- Job: wind two fibre ropes that steer a powered foot. One pays out as the other winds in, over about half a turn each way.
- Datum: the gearhead's face, on the shaft's axis.
- Shaft: 12 mm, from a 15.9 mm shoulder at z = 5.5 to z = 31. Its 4 × 4 × 20 mm key is centred at z = 19, with its top 7.5 mm off the axis.
- Outer bearing: 20 mm bore, 7 mm wide, from z = 33. A screw in the shaft's end holds it and the drum on, with a 22 mm flange at z = 40 and an 11.95 mm pilot in the drum's bore from z = 31.5.
- Ropes: 3 and 2.5 mm, no bend tighter than 8 diameters where they wind on and off. They leave on opposite sides near z = 19.25, the 3 mm one 12.5 mm off the axis.
- Each rope ends in a 6.5 mm ball with a shank that ends 7 mm from the ball's centre, 7 mm across. Both must stay in when the rope is slack. A 1.5 mm tail of the rope runs on out of the shank.
- Pull: up to 1,420 N.
- Free space starts at z = 5. Dry, enclosed.

Ten are needed a year.

The bend limit sets the diameter. A groove root of 22 mm puts the 3 mm rope's centre on 25 mm, 8.3 diameters, and the thinner rope on 24.5 mm, 9.8 diameters. Anything larger would only ask more torque.

Both ropes lie in one helical groove of 3.2 mm lead, which keeps the turns apart. Half a turn of lead suits their opposite exits. Each ball sits in a 6.7 mm pocket beside the grooved band, with a 3.4 mm slot for the rope and a sawn bed for the shank. One dead turn at a friction of 0.1 already cuts the ball's load to about 1,420 / 1.87 = 760 N. An M3 screw a quarter turn from each pocket ties down a tail of the rope, so the ball can't lift out.

At 17.8 N·m the key presses the hub with about 110 MPa, so the drum is 7075. Journal, barrel, groove and bore are turned in one chucking and run true together. The journal is 20.01 mm, a light press in the bearing.

CAD program (CadQuery, mm):

```python
"""Drum."""

import math
import cadquery as cq

ROPE_D = 3
BREAK = 0.5
SHAFT_D = 12
KEY = 4
KEYWAY = 7.8
FRAME_L = 33
DRUM_R = 12.5  # to the 3 mm rope's centre
DRUM_AT, BARREL_D, BAND_D = 5.5, 21.8, 24
BAND_W, LEAD, GROOVE_FLOOR, GROOVE_ANGLE = 10, 3.2, 1.7, 60  # both ropes of a drum lie in one right-hand groove and leave it half a turn apart
ROPE_AT, GROOVE_ROOT_D = (DRUM_AT + FRAME_L) / 2, 2 * DRUM_R - ROPE_D
DRUM_POCKET, DRUM_STOP_R, DRUM_STOP_Z = 6.7, 9.3, 9.3  # pocket, and the ball's centre from the axis and from the band's middle
SHANK_BED_D, SHANK_BED_W, SHANK_BED_AT = 20, 7.2, (-7, 15.3)  # a keyseat behind the pocket takes the stop's shank
ROPE_SLOT_W, ROPE_SLOT_BLEND = 3.4, 7
ROPE_SCREW_M = 3
ROPE_SCREW_Z = 10
ROPE_CLAMPS = (ROPE_AT - ROPE_SCREW_Z, ROPE_AT + ROPE_SCREW_Z)
BEARING = (20, 32, 7)  # 6804; the gearhead locates the shaft, so its outer ring floats
JOURNAL_D = 20.01
DRUM_END = FRAME_L + BEARING[2]
BAND = (ROPE_AT - BAND_W / 2, ROPE_AT + BAND_W / 2)
DRUM_STOPS = [(side, ROPE_AT + side * DRUM_STOP_Z) for side in (-1, 1)]  # toward -y or +y, and z


def drum_outside():
    """From the journal's end up to the grooved band."""
    journal, barrel = JOURNAL_D / 2, BARREL_D / 2
    return [(journal - BREAK, DRUM_END), (journal, DRUM_END - BREAK), (journal, FRAME_L), (barrel, FRAME_L), (barrel, BAND[1]), (BAND_D / 2, BAND[1])]


def groove_turn():
    """One turn of the rope's groove, which passes +x at ROPE_AT."""
    root, depth = GROOVE_ROOT_D / 2, (BAND_D - GROOVE_ROOT_D) / 2 + 0.1
    floor, top = GROOVE_FLOOR / 2, GROOVE_FLOOR / 2 + depth * math.tan(math.radians(GROOVE_ANGLE / 2))
    way = cq.Wire.makeHelix(LEAD, LEAD, DRUM_R, cq.Vector(0, 0, ROPE_AT))
    return (
        cq.Workplane("XZ")
        .polyline([(root, ROPE_AT - floor), (root + depth, ROPE_AT - top), (root + depth, ROPE_AT + top), (root, ROPE_AT + floor)])
        .close()
        .sweep(cq.Workplane(obj=way), isFrenet=True)
    )


def rope_slot():
    """The floor of a slot on the +y side, from its middle: the end of its straight, the middle of its blend, and the end of its blend just over the barrel."""
    floor, top = DRUM_STOP_R - ROPE_D / 2, BARREL_D / 2 + 0.1
    reach, drop = top - ROPE_SLOT_BLEND, floor - ROPE_SLOT_BLEND
    x = math.sqrt(reach ** 2 - drop ** 2)
    angle = (math.pi / 2 + math.atan2(drop, x)) / 2
    middle = (x + ROPE_SLOT_BLEND * math.cos(angle), drop + ROPE_SLOT_BLEND * math.sin(angle))
    return (x, floor), middle, (x * top / reach, drop * top / reach)


def rope_slot_cutter(side, z):
    straight, middle, blend = rope_slot()
    return (
        cq.Workplane(cq.Plane((0, 0, z), (side, 0, 0), (0, 0, 1)))
        .moveTo(-blend[0], blend[1])
        .threePointArc((-middle[0], middle[1]), (-straight[0], straight[1]))
        .lineTo(*straight)
        .threePointArc(middle, blend)
        .lineTo(DRUM_R, blend[1])
        .lineTo(DRUM_R, DRUM_R)
        .lineTo(-DRUM_R, DRUM_R)
        .lineTo(-DRUM_R, blend[1])
        .close()
        .extrude(ROPE_SLOT_W / 2, both=True)
    )


bore, barrel, turn = SHAFT_D / 2, BARREL_D / 2, groove_turn()
drum = (
    cq.Workplane("XZ")
    .polyline([*drum_outside(), (BAND_D / 2, BAND[0]), (barrel, BAND[0]), (barrel, DRUM_AT), (bore + BREAK, DRUM_AT), (bore, DRUM_AT + BREAK), (bore, DRUM_END)])
    .close()
    .revolve(360, (0, 0, 0), (0, 1, 0))
)
for k in range(-3, 3):
    drum = drum.cut(turn.translate((0, 0, k * LEAD)))

keyway = cq.Workplane("XY", origin=(0, 0, DRUM_AT)).box(KEYWAY, KEY, DRUM_END - DRUM_AT, centered=(False, True, False))
drum = drum.cut(keyway)

screws = cq.Workplane("YZ").pushPoints([(0, z) for z in ROPE_CLAMPS]).circle(ROPE_SCREW_M / 2).extrude(-DRUM_R)
drum = drum.cut(screws)

for side, z in DRUM_STOPS:
    pocket = cq.Workplane("XZ").center(0, z).circle(DRUM_POCKET / 2).extrude(-side * DRUM_R)
    shank_bed = (
        cq.Workplane("XY", origin=(SHANK_BED_AT[0], side * SHANK_BED_AT[1], z))
        .circle(SHANK_BED_D / 2)
        .extrude(SHANK_BED_W / 2, both=True)
    )
    drum = drum.cut(rope_slot_cutter(side, z)).cut(pocket).cut(shank_bed)

result = drum
```
